A robot's link track is a chain of riveted hinges, closed into a loop by one hinge that can be opened again. This is the pin of that hinge.

Datum: the track's outer edge, where the pin enters.
- Passes nine knuckles in a row, 45 mm in all, with 1.6 mm holes that open to 1.9 mm at the track's edges. It must turn freely in them.
- Knuckles can lie 0.5 mm off line as it is pushed in.
- Held at the far side by an E-clip DIN 6799 size 1.2: 0.3 mm thick, 1.2 mm bore.
- Castings can be up to 0.3 mm wider than drawn.
- The frame is 5 mm beyond the track's far edge.
- Pull across the hinge 76 N at stall.
- Opened and closed many times with hand tools, on dusty floors.
- 1,000 a year.

Strength is no issue: 76 N over eight shear planes of a 1.4 mm pin is about 6 MPa. What counts is getting it in and out.

The pin is stainless 304 wire, cold headed, so it needs no plating that would wear off in the hinge. Its head is 2.4 mm in diameter and 0.5 mm high, too large for the hole's mouth and barely proud of the track.

The tip tapers to 0.6 mm over 0.8 mm, and so finds a hole that lies 0.5 mm off line.

The clip's groove is rolled in, 0.35 mm wide with a 1.2 mm root. It begins 45.3 mm under the head, so the clip still seats beside the widest casting. A 0.6 mm collar beyond it backs the clip up. The pin ends 47.05 mm under the head, about 3 mm short of the frame.

CAD program (build123d, mm):

```python
"""Joining pin. Shuts the track, and comes out again: an E-clip sits in its groove."""

from build123d import *

LINK_OUTER, LINK_INNER = -25.0, 20.0
PIN_D, PIN_GRIP = 1.4, LINK_INNER - LINK_OUTER
PIN_HEAD_D, PIN_HEAD_H, PIN_HEAD_EDGE = 2.4, 0.5, (0.3, 0.2)
PIN_POINT_D, PIN_POINT_L = 0.6, 0.8  # finds a knuckle that lies 0.5 off line
CLIP_BORE = 1.2
CLIP_GROOVE_W, CLIP_COLLAR = 0.35, 0.6
CLIP_ROOM = 0.3  # between the link and the groove, so that the clip seats beside the widest casting
CLIP_GRIP = PIN_GRIP + CLIP_ROOM


def pin_head(d, height):
    """Half the section of a head, from its bearing face."""
    return [(d / 2, 0), (d / 2, height - PIN_HEAD_EDGE[1]), (d / 2 - PIN_HEAD_EDGE[0], height), (0, height)]


def pin_point(start):
    return [(0, -start - PIN_POINT_L), (PIN_POINT_D / 2, -start - PIN_POINT_L), (PIN_D / 2, -start)]


def pin_of(tail):
    """z = 0 is under the head."""
    with BuildPart() as pin:
        with BuildSketch(Plane.XZ):
            Polygon(*tail, (PIN_D / 2, 0), *pin_head(PIN_HEAD_D, PIN_HEAD_H), align=None)
        revolve(axis=Axis.Z)
    return pin.part


r, root, end = PIN_D / 2, CLIP_BORE / 2, CLIP_GRIP + CLIP_GROOVE_W

result = pin_of([*pin_point(end + CLIP_COLLAR), (r, -end), (root, -end), (root, -CLIP_GRIP), (r, -CLIP_GRIP)])
```
